Two upright sides, 114 mm apart, form the turning base of a rover's arm. Datum: x forward from the turning axis, z up from the base's underside; mm.

- Shoulder bearing, 22 outside, 6 wide with a 1.5 flange: (33, 105). An encoder reader's two M2.5 screws, 10 apart, sit 18 from it, 20° below straight back.
- Actuator's 10 mm shaft: (−385, 30).
- Floor, 8 thick: M4 screws at z = 4, x = −88, −35, 18, 66.
- Stays, M5: (−145, 86), (−210, 8).
- Pan under the bottom edge: M3 at x = −388, −304, −142.
- Hood, M3: (−333, 75), (−240, 65).
- Board rail, M3: (−325, 49), (−275, 49).
- Leads tied at (−193, 32) and (−372, 45).
- Actuator: 900 N rated and 1,250 N peak between its shaft and the arm, shared by both sides.
- The same part must serve left and right. Four yearly; outdoors.

At the actuator's peak each plate carries 625 N almost along its length. Even beside a window and through a floor screw's hole, 216 mm² of section remains, with about 3 MPa of direct stress, so strength does not set the thickness. The bearing needs 4.5 mm of seat behind its flange, and the pan's M3 threads go into the bottom edge. Aluminium 6061, 6 mm thick, suits both and leaves 1.5 mm of wall beside each thread.

The outline is laser-cut. Bearing seat, shaft hole and threads are finished afterwards. Seat and shaft hole have lead-ins on both faces, so one plate serves left and right.

The plate is deepest at the shoulder, where a 17.5 mm radius surrounds the bearing, and tapers toward the tail. Three windows save about 130 g a plate. The rear hood screw lies above the tapering edge, so a small lug rises to meet it. The rear lead tie goes over the top edge and needs only one hole. Black anodising protects the plate outdoors.

CAD program (build123d, mm):

```python
"""Carrier side: x forward from the turning axis, y up, z through the thickness. The base's underside lies at y = 56."""

from math import acos, atan2, cos, degrees, dist, radians, sin, sqrt
from build123d import *

PITCH = {2.5: 0.45, 3: 0.5, 4: 0.7, 5: 0.8, 6: 1, 8: 1.25, 10: 1.5}
CLEAR = {2.5: 2.9, 3: 3.4, 4: 4.5, 5: 5.5, 6: 6.6, 8: 9}
SEAT_LEAD = 0.3
PRESS = 0.02  # outer rings, dowels and bushes are pressed into seats that are so much under size
TIE_W = 3.6
SHAFT_D = 10
ARM_BEARING = (10, 22, 6, 25, 1.5)  # F6900
BOARD_SPACER = 6
CARRIER_Z = 56
CARRIER_FLOOR_T = 8
PLATE_T = 6
CARRIER_SCREWS = (-88, -35, 18, 66)
SHOULDER, TAIL_PIN = (33, 161), (-385, 86)
CARRIER_OUTLINE = [(76, 56), (76, 73), (48, 101), (49, 161), (30, 178), (-385, 103), (-409, 89), (-399, 56)]
CARRIER_WINDOWS = [[(-21, 155), (-72, 76), (22, 76)], [(-36, 154), (-118, 139), (-118, 84), (-81, 84)], [(-174, 128), (-224, 119), (-224, 103), (-188, 103)]]
CARRIER_STAYS = [(-145, 142), (-210, 64)]
PAN_SCREWS = (-388, -304, -142)
HOOD_SCREWS = [(-333, 131), (-240, 121)]
LEAD_TIES = [(-193, 88), (-372, 100.7)]
LEAD_TIE_SPAN, LEAD_TIE_HOLE = 10, 4.5
ARM_BOARD_AT = (-300, 121)
BOARD_RAIL_PITCH = 50
BOARD_RAIL_DROP = 10
READER_R = 18
READER_PITCH = 10
READER_ANGLE = {"shoulder": 200, "elbow": 54, "wrist": -45}
UP, DOWN = (0, 0, 1), (0, 0, -1)
BASE = (Align.CENTER, Align.CENTER, Align.MIN)


def polar(r, angle, centre=(0, 0)):
    return (centre[0] + r * cos(radians(angle)), centre[1] + r * sin(radians(angle)))


def seat(bearing):
    """The smallest bearings have play for only half the press."""
    return round(bearing[1] - PRESS / (2 if bearing == ARM_BEARING else 1), 2)


def at_z(points, z):
    return [(x, y, z) for x, y in points]


def drill(points, d, depth, along=DOWN):
    with Locations(*[Plane(p, z_dir=along).location for p in points]):
        Cylinder(d / 2, depth, align=BASE, mode=Mode.SUBTRACT)


def tap(points, m, depth, along=DOWN):
    """Blind thread, with the core hole three pitches deeper."""
    drill(points, m, depth, along)
    drill(points, round(m - PITCH[m] + 0.001, 2), depth + 3 * PITCH[m], along)


def lead_in(points, d, along=DOWN):
    with Locations(*[Plane(p, z_dir=along).location for p in points]):
        Cone(d / 2 + SEAT_LEAD, d / 2, SEAT_LEAD, align=BASE, mode=Mode.SUBTRACT)


def lead_ins(points, d, thickness=PLATE_T):
    """At both faces of a plate that serves on either side."""
    lead_in(at_z(points, thickness), d)
    lead_in(at_z(points, 0), d, UP)


def pierce(points, d):
    with Locations(*points):
        Circle(d / 2, mode=Mode.SUBTRACT)


def lever(a, ra, b, rb):
    """Two round ends and their common tangents."""
    heading, spread = degrees(atan2(b[1] - a[1], b[0] - a[0])), degrees(acos((ra - rb) / dist(a, b)))
    Polygon(polar(ra, heading - spread, a), polar(rb, heading - spread, b), polar(rb, heading + spread, b), polar(ra, heading + spread, a), align=None)
    for centre, r in ((a, ra), (b, rb)):
        with Locations(centre):
            Circle(r)


def rounded(corners, r):
    """A polygon with round corners, as a face."""
    with BuildSketch(mode=Mode.PRIVATE) as shape:
        Polygon(*corners, align=None)
        fillet(shape.vertices(), r)
    return shape.sketch


def reader_screws(joint, centre=(0, 0)):
    at = polar(READER_R, READER_ANGLE[joint], centre)
    return [polar(READER_PITCH / 2, READER_ANGLE[joint] + side * 90, at) for side in (-1, 1)]


BOARD_RAIL_Z = ARM_BOARD_AT[1] - BOARD_SPACER
BOARD_RAIL_SCREWS = [(ARM_BOARD_AT[0] + side * BOARD_RAIL_PITCH / 2, BOARD_RAIL_Z - BOARD_RAIL_DROP) for side in (-1, 1)]
LEAD_TIE_REACH = (LEAD_TIE_SPAN + sqrt(LEAD_TIE_HOLE**2 - TIE_W**2)) / 2
LEAD_TIE_HOLES = [(x, z + side * LEAD_TIE_REACH) for x, z in LEAD_TIES for side in (-1, 1)][:-1]  # the rear tie goes over the top edge


def carrier_top(x):
    (x1, z1), (x0, z0) = CARRIER_OUTLINE[4:6]
    return z0 + (z1 - z0) * (x - x0) / (x1 - x0)


with BuildPart() as side:
    with BuildSketch():
        Polygon(*CARRIER_OUTLINE, align=None)
        with Locations(SHOULDER):
            Circle(17.5)
        lever((HOOD_SCREWS[0][0], carrier_top(HOOD_SCREWS[0][0])), 8, HOOD_SCREWS[0], 5)  # a lug under the hood
        for window in CARRIER_WINDOWS:
            add(rounded(window, 3), mode=Mode.SUBTRACT)
        pierce([SHOULDER], seat(ARM_BEARING))
        pierce([TAIL_PIN], SHAFT_D)
        pierce([(x, CARRIER_Z + CARRIER_FLOOR_T / 2) for x in CARRIER_SCREWS], 4.2)
        pierce(CARRIER_STAYS, CLEAR[5])
        pierce(HOOD_SCREWS + BOARD_RAIL_SCREWS, 3)
        pierce(LEAD_TIE_HOLES, LEAD_TIE_HOLE)
        pierce(reader_screws("shoulder", SHOULDER), CLEAR[2.5])
    extrude(amount=PLATE_T)
    lead_ins([SHOULDER], seat(ARM_BEARING))
    lead_ins([TAIL_PIN], SHAFT_D)
    tap([(x, CARRIER_Z, PLATE_T / 2) for x in PAN_SCREWS], 3, 8, (0, 1, 0))

result = side.part
```
